A loose coupling ring on a plug needs something behind it so that it cannot slide off down the cable. Your datum is a step on the plug's body, where the diameter drops from 13 to 12.2 mm. Everything behind the step is 12.2 mm until a groove begins 6.2 mm back.

The ring's rear face, 13.3 mm inside and 21 mm outside, turns 0.4 mm in front of the datum. It pushes back on your part only when the joint is unscrewed, with contact drag of about 3 N plus the seal's grip.

Afterwards a soft boot is moulded over the body from behind. No melt may reach the ring, and the boot must hold your part in place. Your part has to slide on from the cable side. The plug lies on wet floors, and rigid plastics must be V-0. Plan for 20,000 a year.

Two jobs set the shape: a flat face for the ring to run on, and an edge for the boot's mould to close against. A flanged sleeve in V-0 PA6-GF30 gives both from a simple straight-pull mould, parted at the running face.

The bore is 12.35 mm, so it slides over the 12.2 mm barrel but stops on the 13 mm step. That fixes the ring's clearance without any adjustment.

The flange is 19.8 mm across and 1.5 mm thick. It overlaps most of the ring's rear face while staying inside the ring's 21 mm outside. The boot's mould shuts round it.

Behind the flange, a hub tapers from 16.2 to 13.8 mm over 3.5 mm. The boot covers it and holds the keeper against the step. The whole part is 5 mm long and ends before the groove.

The model, in FreeCAD:

```python
"""Ring keeper. Z points forward, away from the cable; the datum step, where the running face stands, is at z = -5.1."""

import FreeCAD as App
import Part
from FreeCAD import Vector

PLAY = 0.2
SHOULDER_T = 2.5
LIP_T = 2
RING_REAR = -SHOULDER_T - PLAY - LIP_T
KEEPER_AT, KEEPER_D, KEEPER_T, KEEPER_BORE, KEEPER_SEAT = RING_REAR - 2 * PLAY, 19.8, 1.5, 12.35, 3
KEEPER_HUB = [(16.2, 0), (15.4, 2.5), (13.8, 3.5)]  # diameter, and depth under the boot
SOCKET_BOOT_AT = KEEPER_AT - KEEPER_T


def keeper_hub():
    return [(d, SOCKET_BOOT_AT - deep) for d, deep in KEEPER_HUB]


corners = [
    (KEEPER_BORE, KEEPER_AT),
    (KEEPER_D, KEEPER_AT),
    (KEEPER_D, SOCKET_BOOT_AT),
    *keeper_hub(),
    (KEEPER_BORE + 0.1, keeper_hub()[-1][1]),
    (KEEPER_BORE, KEEPER_AT - KEEPER_SEAT),
]

points = [Vector(d / 2, 0, z) for d, z in corners]
profile = Part.Face(Part.makePolygon(points + points[:1]))
result = profile.revolve(Vector(0, 0, 0), Vector(0, 0, 1), 360)
Part.show(result)
```
